A gas cylinder that balances a robot's arm swings on a 40 mm pin between two cheeks, 300 mm apart. Please design the cheek; one drawing should serve both sides, 20 a year.

Take the left dowel as origin, x toward the arm, y up. The inner cheek lies on the column's pad: 20 mm dowels at (0, 0) and (210, 0), M16 screws at x = 0, 105, 210 and y = ±45. The pivot is at (−27, 105). A floor plate, 40 thick, joins the cheeks from x = −90 to 235 and y = −135 to −95. A lifting pocket is screwed to the outer cheek with M16 at (41, −39) and (181, −39), and lifts with 6 kN.

The cylinder pulls toward +x, up to 19° above level, with 45 kN: 27 on the inner cheek, 18 on the outer. Two M5 screws, 26 mm above and below the pivot, hold the pin's head. Stay 295 mm from the shoulder axis at (535, 205).

The pull lies in the plane of the cheek, so a flat plate carries it well. I use 25 mm S355, laser-cut; both cheeks are welded to the floor plate, and every hole pattern is in both.

The outline is a triangle over a broad foot, with its rounded tip above the pivot. The nearest edge is 57 mm from the pin's centre, so 37 mm of metal remains: 27,000 / (2 × 37 × 25) = 15 MPa. The pin bears on the plate with 27,000 / (40 × 25) = 27 MPa.

The 40 mm bores are finished after welding, because heat would throw two finished bores out of line. The dowel holes are reamed, so the cradle can return to its place.

The corner nearest the arm is 315 mm or more from the shoulder axis, outside the 295 limit. Pocket and pin-head threads are cut into the plate itself.

The part in CadQuery (millimetres):

```python
"""Cradle cheek. The left dowel lies at (-185, 545), and z = 0 is the face toward the column."""

import cadquery as cq

PITCH = {5: 0.8}
TAP_DRILL = {5: 4.2}
CLEAR = {16: 17.5}
LEAD = 0.8  # lead-in chamfer of seats and spigots


def grid(xs, ys):
    return [(x, y) for x in xs for y in ys]


def spaced(pitch, count, middle=0):
    return [middle + pitch * (k - (count - 1) / 2) for k in range(count)]


CRADLE_SCREWS, CRADLE_DOWELS = grid((-185, -80, 25), (500, 590)), grid((-185, 25), [545])
POCKET_AT, POCKET_POINTS = (-4, 548), grid(spaced(140, 3), [-42])  # the pocket has three holes, and the cheek takes the two rear ones
POCKET_SCREWS = [(POCKET_AT[0] + x, POCKET_AT[1] + y) for x, y in POCKET_POINTS[:2]]
PIVOT = (-212, 650)
PIN_D = 40
PIN_SCREW_D = 52
PIN_SCREWS = [(PIVOT[0], PIVOT[1] + y) for y in (PIN_SCREW_D / 2, -PIN_SCREW_D / 2)]
CHEEK_T = 25
CHEEK_OUTLINE = [(-332, 410, 10), (62, 410, 10), (62, 622, 20), (-100, 622, 30), (-258, 772, 32)]

cheek = cq.Workplane("XY").polyline([p[:2] for p in CHEEK_OUTLINE]).close().extrude(CHEEK_T)
for x, y, radius in CHEEK_OUTLINE:
    cheek = cheek.edges(cq.selectors.NearestToPointSelector((x, y, CHEEK_T / 2))).fillet(radius)

result = (
    cheek.faces(">Z")
    .workplane(origin=(0, 0, CHEEK_T))
    .pushPoints(CRADLE_SCREWS)
    .hole(CLEAR[16])
    .pushPoints(POCKET_SCREWS)
    .hole(16)
    .pushPoints(CRADLE_DOWELS)
    .hole(20)
    .pushPoints(PIN_SCREWS)
    .hole(5, 12)
    .pushPoints(PIN_SCREWS)
    .hole(TAP_DRILL[5], 12 + 3 * PITCH[5])
    .pushPoints([PIVOT])
    .cskHole(PIN_D, PIN_D + 2 * LEAD, 90)
)
```
